- Closes the pressure chamber of a pump's control block.
- The block has an M24 x 2 thread, 17 mm deep from its end face. The first 4 mm are opened to 24.2 mm for a 21 x 2 O-ring of hard rubber, with a short entry cone.
- The end face is 44 mm wide. The thread's axis lies 29 mm above the cover that carries the block.
- Mineral oil at 350 bar stands behind the plug whenever the press is held. On the 24.2 mm bore that is 460 mm² x 35 MPa = 16.1 kN outward.
- Fitted once with a spanner, and opened only for service. 2,000 a year.

16 kN has to be held by a short thread, and the seal must not depend on how hard the fitter pulls. So the O-ring sits round a neck in the port's mouth, and the head only has to bottom on the face.

The neck is 21 mm in diameter and 4 mm long. In the 24.2 mm bore it leaves 1.6 mm for the 2 mm cord, a squeeze of 20%. It also gives the thread a run-out.

Below it are 10 mm of thread, 8.5 mm of them at full diameter. Counting half the pitch cylinder as metal, the shear is 16.1 kN / (π x 22.7 x 8.5 / 2 mm²) = 53 MPa. Free-cutting steel carries that, so I turn the plug from it.

The hexagon is 30 mm across flats and 9 mm high. It overlaps the port all round, and its 34.6 mm corners stay within the 44 mm face.

The model, in CadQuery:

```python
"""End plug."""

from math import sqrt
import cadquery as cq

PLUG_HEX = 30
END_PLUG_H = 9
SMALL_STUD = 24
STUD_L = 14
STUD_NECK_L = 4
STUD_UNDERCUT = 1.5


def stud(d, length=STUD_L):
    root = d / 2 - STUD_UNDERCUT
    return [
        (d / 2 - 1.5, -length),
        (d / 2, 1.5 - length),
        (d / 2, -STUD_NECK_L),
        (root, -STUD_NECK_L),
        (root, 0),
    ]


def hex_blank(flats, h):
    """Round blank of a hexagon head, chamfered on top."""
    r = flats / sqrt(3) + 0.1
    return [(r, 0), (r, h - 1.6), (flats / 2 - 0.5, h)]


def turned(outline):
    """Solid of revolution about z under an outline."""
    points = [(0, outline[0][1]), *outline, (0, outline[-1][1])]
    return cq.Workplane("XZ").polyline(points).close().revolve(360, (0, 0, 0), (0, 1, 0))


def hexagon(flats, z0, z1):
    return (
        cq.Workplane("XY")
        .workplane(offset=z0)
        .polygon(6, 2 * flats / sqrt(3))
        .extrude(z1 - z0)
    )


foot = stud(SMALL_STUD)
head = hex_blank(PLUG_HEX, END_PLUG_H)

result = turned(foot + head).intersect(hexagon(PLUG_HEX, foot[0][1], head[-1][1]))
```
